Staff steer a medical arm by a bow-shaped handle with a flat metal core. This part is the underside of its rear end. Take z from the handle's mid-plane, x from the robot's centre plane and y rearward from the joint with the next section, where the handle is 24 mm wide (x = 163 to 187) and 32 high. The core is 10 mm thick about z = 0. The upper half can be fixed through it at (174.5, 25), (174.5, 125) and (114, 289). The robot's flank is at x = 98 to 99; below z = -10 it rounds in, to x = 95.3 at z = -16. A bracket under the core reaches x = 120 and z = -13, from y = 217 to 279. A squeeze switch, 100 by 20, faces the robot at x = 153, centred on y = 59, and a 4 mm light guide runs along the outside; both straddle z = 0. The core takes the pushing force. 25 are needed a year.

The core does the work, so this shell only has to feel right in the hand and close round what is inside. It is sintered in PA12, sanded and painted: a curved, hollow piece with bosses that needs no mould.

The wall is 2.5 mm and the lower edges have a 10 mm radius for the palm. The floor lies at z = -13.5, 0.5 below the bracket. A land on the inner side carries half of the switch, with half of its lead hole. Along the outside the rim is cut 2 mm down for half of the light guide.

Three 9 mm bosses stand against the core's underside. Their screw heads sink 8 mm from below, out of reach of the fingers, with 3 mm of plastic under each. The screws pass through the core into the upper half, so the two shells clamp it between them. At the robot's flank the shell ends 0.3 mm short; where the flank rounds in, the gap widens to 2.6 mm at the underside.

The model, in FreeCAD:

```python
"""Rear lower shell, drawn in the robot's place: x from its centre plane, y from its nose, z from its deck.

The joint with the next section lies at y = 747, and the handle's mid-plane at z = -82.
"""

import math
import FreeCAD as App
import Part
from FreeCAD import Vector

LENGTH = 1400
HALF = 100
SEAM = -58
KEEL = -100
KEEL_HALF = 97.5
GAP = 0.3  # between covers
HANDLE_Z, HANDLE_TOP, HANDLE_BOTTOM, HANDLE_R, SHELL = -82, -66, -98, 10, 2.5
HANDLE_OUT, HANDLE_IN = 187, 163
BOW_START = 700  # ahead of the joint, where the bow is straight
BOW_OUTER = ((HANDLE_OUT, BOW_START, 0), (HANDLE_OUT, 970, 130), (70, 1100, 0))  # x, y, corner radius
BOW_INNER = ((70, 945, 0), (106, 945, 14), (130, 876, 14), (HANDLE_IN, 862, 14), (HANDLE_IN, BOW_START, 0))
POD_Y = 671
HANDLE_CUTS = (POD_Y + 76, LENGTH)
LIGHT_T = 4
GRIP_Y, GRIP, GRIP_IN = POD_Y + 135, (100, 20), 153
CLEAR, SINK = 3.4, 6.1  # M3
CORE_Z = -87
SHELL_SCREWS = [(174.5, 772), (174.5, 872), (114, 1036)]


def outline(corners, z, inset=0):
    """A closed face through corners (x, y, radius), set in by inset."""
    points = [Vector(x, y, z) for x, y, radius in corners]
    starts, ends, arcs = [], [], []
    for i, (x, y, radius) in enumerate(corners):
        p = points[i]
        if not radius:
            starts.append(p)
            ends.append(p)
            arcs.append(None)
            continue
        u = (points[i - 1] - p).normalize()
        v = (points[(i + 1) % len(points)] - p).normalize()
        half = u.getAngle(v) / 2
        start = p + u * (radius / math.tan(half))
        end = p + v * (radius / math.tan(half))
        middle = p + (u + v).normalize() * (radius / math.sin(half) - radius)
        starts.append(start)
        ends.append(end)
        arcs.append(Part.Arc(start, middle, end).toShape())
    edges = []
    for i in range(len(points)):
        if arcs[i]:
            edges.append(arcs[i])
        edges.append(Part.LineSegment(ends[i], starts[(i + 1) % len(points)]).toShape())
    face = Part.Face(Part.Wire(edges))
    return face.makeOffset2D(-inset) if inset else face


def block(xs, ys, zs):
    return Part.makeBox(xs[1] - xs[0], ys[1] - ys[0], zs[1] - zs[0], Vector(xs[0], ys[0], zs[0]))


def handle_body(inset=0):
    bottom = HANDLE_BOTTOM + inset
    bow = outline(BOW_OUTER + BOW_INNER, bottom, inset).extrude(Vector(0, 0, HANDLE_TOP - HANDLE_BOTTOM - 2 * inset))
    # the long lower edges, without those at the two ends of the bow
    rim = [e for e in bow.Edges
           if abs(e.CenterOfMass.z - bottom) < 0.001 and e.CenterOfMass.x > 75 and e.CenterOfMass.y > BOW_START + 10]
    bow = bow.makeFillet(HANDLE_R - inset, rim)

    long, high = GRIP[0] - 2 * inset, GRIP[1] - 2 * inset
    grip = block((GRIP_IN + inset, HANDLE_IN + 10),
                 (GRIP_Y - long / 2, GRIP_Y + long / 2),
                 (HANDLE_Z - high / 2, HANDLE_Z + high / 2))
    corners = [e for e in grip.Edges if abs(e.Vertexes[0].X - e.Vertexes[1].X) > 1]
    grip = grip.makeFillet(9 - inset, corners)
    return bow.fuse(grip).removeSplitter()


def light_groove():
    """The light guide's place along the outside of the bow."""
    z = HANDLE_Z - LIGHT_T / 2
    plan = (*BOW_OUTER, (0, BOW_OUTER[-1][1], 0), (0, BOW_START, 0))
    inside = outline(plan, z - 1, LIGHT_T + 0.2).extrude(Vector(0, 0, LIGHT_T + 2))
    return block((106 - 0.2, 2 * HALF), (HANDLE_CUTS[0] - 10, LENGTH), (z, z + LIGHT_T)).cut(inside)


def make_rear_lower_shell():
    shell = handle_body().cut(handle_body(SHELL))

    # room for the robot's body
    side = Part.makePolygon([
        Vector(0, 0, SEAM),
        Vector(HALF + GAP, 0, SEAM),
        Vector(KEEL_HALF + GAP, 0, KEEL),
        Vector(0, 0, KEEL),
        Vector(0, 0, SEAM),
    ])
    shell = shell.cut(Part.Face(side).extrude(Vector(0, LENGTH, 0)))
    shell = shell.cut(light_groove())

    # screw bosses and their counterbored holes
    for x, y in SHELL_SCREWS:
        foot = HANDLE_BOTTOM + 1.2
        shell = shell.fuse(Part.makeCylinder(9 / 2, CORE_Z - foot, Vector(x, y, foot)))
    for x, y in SHELL_SCREWS:
        at = Vector(x, y, HANDLE_BOTTOM)
        shell = shell.cut(Part.makeCylinder(CLEAR / 2, CORE_Z - HANDLE_BOTTOM, at))
        shell = shell.cut(Part.makeCylinder(SINK / 2, 8, at))

    # opening in the face of the grip
    shell = shell.cut(Part.makeCylinder(5 / 2, SHELL, Vector(GRIP_IN, GRIP_Y, HANDLE_Z), Vector(1, 0, 0)))

    shell = shell.common(block((0, 2 * HALF), HANDLE_CUTS, (HANDLE_Z - 30, HANDLE_Z)))
    return shell.removeSplitter()


result = make_rear_lower_shell()
Part.show(result)
```
